Please design the shelf that carries the battery below a hexacopter's hub.

It hangs from four posts on a pattern of 84 mm across by 133 mm fore and aft, centred on the shelf. Each post has a 7 mm foot with an M3 thread, and stands on the shelf's upper face. Screws enter from below.

The pack weighs 1.5 kg and measures 50 mm across, 140 mm fore and aft and 90 mm in height. It slides in between the posts and is held by one strap, up to 35 mm wide, which goes round the pack and the shelf. The user changes it without tools. With instruments, the shelf carries 2 kg, and a landing multiplies that by three.

It flies outdoors, so low weight matters and water must not harm it. The yearly number is 1,000.

At 3 g the load is 59 N. Spread over the 133 mm between posts, it bends the shelf by 59 x 133 / 8 = 980 N mm. Across the middle, after the hole and the strap slots, 70 mm of width remains. At 2 mm thickness that gives 21 MPa, which carbon/epoxy hardly notices.

The sheet measures 146 x 102 mm, so the 140 mm pack is supported along its whole length. The post screws sit 6.5 mm from the ends and 9 mm from the sides, in plain 3.2 mm holes.

Two slots, 38 x 6 mm, run fore and aft on 60 mm centres. The strap passes through with 3 mm to spare. The 54 mm left between the slots lets it rise straight up beside the 50 mm pack.

Each long side is drawn in by 3.5 mm at the middle, with soft 15 mm radii, and there is a 13 mm hole at the centre. A flat part like this is simply routed and drilled. Its cut edges are drawn sharp, and the strap pulls against those of its slots: left so, they could chafe it through and drop the pack. All cut edges are therefore broken by 0.2 mm, by hand after routing.

The part in CadQuery (millimetres):

```python
"""Battery tray."""

import cadquery as cq

SHEET = 2
SCREW_HOLE = 3.2  # clearance for M3
TRAY_WIDTH, TRAY_LENGTH, TRAY_CORNER_R = 102, 146, 5
TRAY_WAIST, WAIST_FLOOR, WAIST_MOUTH, WAIST_R = 95, 72, 96, 15
TRAY_HOLE, TRAY_SLOT, TRAY_SLOT_PITCH = 13, (38, 6), 60
STANDOFF_PATTERN = (84, 133)
# Cut edges are broken 0.2 by hand, since the strap pulls against them; they are drawn sharp


def corners(size):
    """The four corners of a rectangular pattern."""
    return [(i * size[0] / 2, j * size[1] / 2) for i, j in ((1, 1), (-1, 1), (-1, -1), (1, -1))]


STANDOFF_HOLES = corners(STANDOFF_PATTERN)


def notch(edge, depth, floor, mouth):
    """A recess with sloping flanks, cut into an edge that lies at x = edge."""
    return (
        cq.Workplane("XY")
        .polyline([(edge - depth, -floor / 2), (edge + depth, floor / 2 - mouth), (edge + depth, mouth - floor / 2), (edge - depth, floor / 2)])
        .close()
        .extrude(SHEET)
    )


waist = notch(TRAY_WIDTH / 2, (TRAY_WIDTH - TRAY_WAIST) / 2, WAIST_FLOOR, WAIST_MOUTH)

tray = (
    cq.Workplane("XY")
    .rect(TRAY_WIDTH, TRAY_LENGTH)
    .extrude(SHEET)
    .edges("|Z")
    .fillet(TRAY_CORNER_R)
    .cut(waist)
    .cut(waist.rotate((0, 0, 0), (0, 0, 1), 180))
)
tray = (
    tray.edges("|Z")
    .filter(lambda e: abs(e.Center().y) < WAIST_MOUTH / 2 + 1)
    .fillet(WAIST_R)
)
tray = (
    tray.faces(">Z")
    .workplane(origin=(0, 0, 0))
    .hole(TRAY_HOLE)
    .rarray(TRAY_SLOT_PITCH, 1, 2, 1)  # for the battery strap
    .slot2D(*TRAY_SLOT, angle=90)
    .cutThruAll()
    .pushPoints(STANDOFF_HOLES)
    .hole(SCREW_HOLE)
)

result = tray
```
